Please design the beam that joins the two front posts of a straddle harvester above the vine row.

Datum: x rearward from the front axle, y across from the row's middle, z up from the ground. Each post is a box, x 650 to 850 and y 550 to 800 on its side, with 14 mm walls. Its top is cut at 45 deg, from z 2,000 at the inner face to 2,250 at the outer. Keep above z 1,950.

On top sit a valve block (four M10 at x 750 ± 60, y 340 ± 170), a controller (four M6 at x 750 ± 45, y -240 ± 100) and a tilt sensor (M10 at x 710, y 0). A lug on the rear face, at the middle, hangs 10 kN of picking head on it.

In a rut each end sees 67 kN m in the frame's plane. It lives outdoors and is hosed down. We need 300 a year.

Bending in the frame's plane rules, and the posts' mitred tops ask for a section that meets them wall on wall. So the arch is the same 200 x 250 x 14 box, in S355, standing on its 200 mm side. Its ends are sawn at 45 deg: 1,600 mm long at the top and 1,100 mm underneath. The underside lies at z 2,000.

With its corners rounded to 28 mm outside and 14 mm inside, the box has a modulus of 768 cm3. The 67 kN m gives 87 MPa. The head adds 10 kN x 1.35 m / 4 = 3.4 kN m at the middle, or 4 MPa.

Sawn tube needs two cuts and no long seams, where a box welded from plates would need four.

The 14 mm wall is thick enough to tap, so the valve block, controller and sensor screw straight into it: five M10 and four M6 holes, all through the top wall only. The arch is painted after the frame is welded.

CAD program (build123d, mm):

```python
"""Front arch. Its own x runs along the machine's y, its own y points forward and its own z up; its origin lies at the machine's x 750, y -675, z 2,125."""

from math import radians, sin, tan
from build123d import *

X, Y, Z = Vector(1, 0, 0), Vector(0, 1, 0), Vector(0, 0, 1)
POST_X = 750
POST_Y = 675
ARCH = (200, 250, 14)
TILT_SENSOR_AT = (POST_X - 40, 0)
VALVE_AT, VALVE_BOLTS = (POST_X, 340), [(u, v) for u in (-60, 60) for v in (-170, 170)]
CARRIER_BOX_AT = (POST_X, -240)
BOX_FEET = [(u, v) for u in (-100, 100) for v in (-45, 45)]


def point(axis, at, u, v):
    """A point by its place along an axis and its two other coordinates, in the order x, y, z."""
    return Vector(*{"X": (at, u, v), "Y": (u, at, v), "Z": (u, v, at)}[axis])


def outline(corners):
    """A closed outline; a corner's third number is its radius."""
    edges, ends = [], []
    for before, corner, after in zip([corners[-1], *corners], corners, [*corners[1:], corners[0]]):
        at = Vector(*corner[:2])
        back, on = (Vector(*before[:2]) - at).normalized(), (Vector(*after[:2]) - at).normalized()
        radius, half = (*corner, 0)[2], radians(back.get_angle(on)) / 2
        ends.append((at + back * radius / tan(half), at + on * radius / tan(half)))
        if radius:
            edges.append(Edge.make_three_point_arc(ends[-1][0], at + (back + on).normalized() * radius * (1 / sin(half) - 1), ends[-1][1]))
    edges += [Edge.make_line(a[1], b[0]) for a, b in zip(ends, [*ends[1:], ends[0]]) if (a[1] - b[0]).length > 1e-6]
    return Face(Wire(edges))


def oblong(u0, u1, v0, v1, radius=0):
    return [(u0, v0, radius), (u1, v0, radius), (u1, v1, radius), (u0, v1, radius)]


def slab(axis, start, end, *outlines, mode=Mode.ADD):
    """Sketches outlines across an axis and extrudes them from start to end."""
    plane = Plane(point(axis, start, 0, 0), point(axis, 0, 1, 0), {"X": X, "Y": -Y, "Z": Z}[axis])
    with BuildSketch(plane) as sketch:
        add([outline(corners) for corners in outlines])
    extrude(sketch.sketch, abs(end - start), dir=point(axis, end - start, 0, 0).normalized(), mode=mode)


def window(axis, start, end, *outlines):
    slab(axis, start, end, *outlines, mode=Mode.SUBTRACT)


def rounds(axis, start, end, diameter, centres=((0, 0),), mode=Mode.ADD):
    """Sketches circles across an axis and extrudes them from start to end."""
    plane = Plane(point(axis, start, 0, 0), point(axis, 0, 1, 0), {"X": X, "Y": -Y, "Z": Z}[axis])
    with BuildSketch(plane) as sketch:
        with Locations(*centres):
            Circle(diameter / 2)
    extrude(sketch.sketch, abs(end - start), dir=point(axis, end - start, 0, 0).normalized(), mode=mode)


def holes(axis, start, end, diameter, centres=((0, 0),)):
    rounds(axis, start, end, diameter, centres, Mode.SUBTRACT)


def hollow_section(length, wide, high, wall, start=(0, 0), end=(0, 0)):
    """Rectangular tube along x from 0; start and end are the mitre and bevel of its two cuts."""
    spare = 2 * max(wide, high)
    slab("X", -spare, length + spare, oblong(-wide / 2, wide / 2, -high / 2, high / 2, 2 * wall))
    window("X", -spare, length + spare, oblong(wall - wide / 2, wide / 2 - wall, wall - high / 2, high / 2 - wall, wall))
    for at, (mitre, bevel), keep in ((0, start, Keep.TOP), (length, end, Keep.BOTTOM)):
        split(bisect_by=Plane((at, 0, 0), z_dir=(1, -tan(radians(mitre)), -tan(radians(bevel)))), keep=keep)


with BuildPart() as part:
    hollow_section(2 * POST_Y, *ARCH, (0, -45), (0, 45))
    holes("Z", 0, ARCH[1], 10, [(POST_Y + VALVE_AT[1] + v, u) for u, v in VALVE_BOLTS] + [(POST_Y + TILT_SENSOR_AT[1], POST_X - TILT_SENSOR_AT[0])])
    holes("Z", 0, ARCH[1], 6, [(POST_Y + CARRIER_BOX_AT[1] + u, -v) for u, v in BOX_FEET])

result = part.part
```
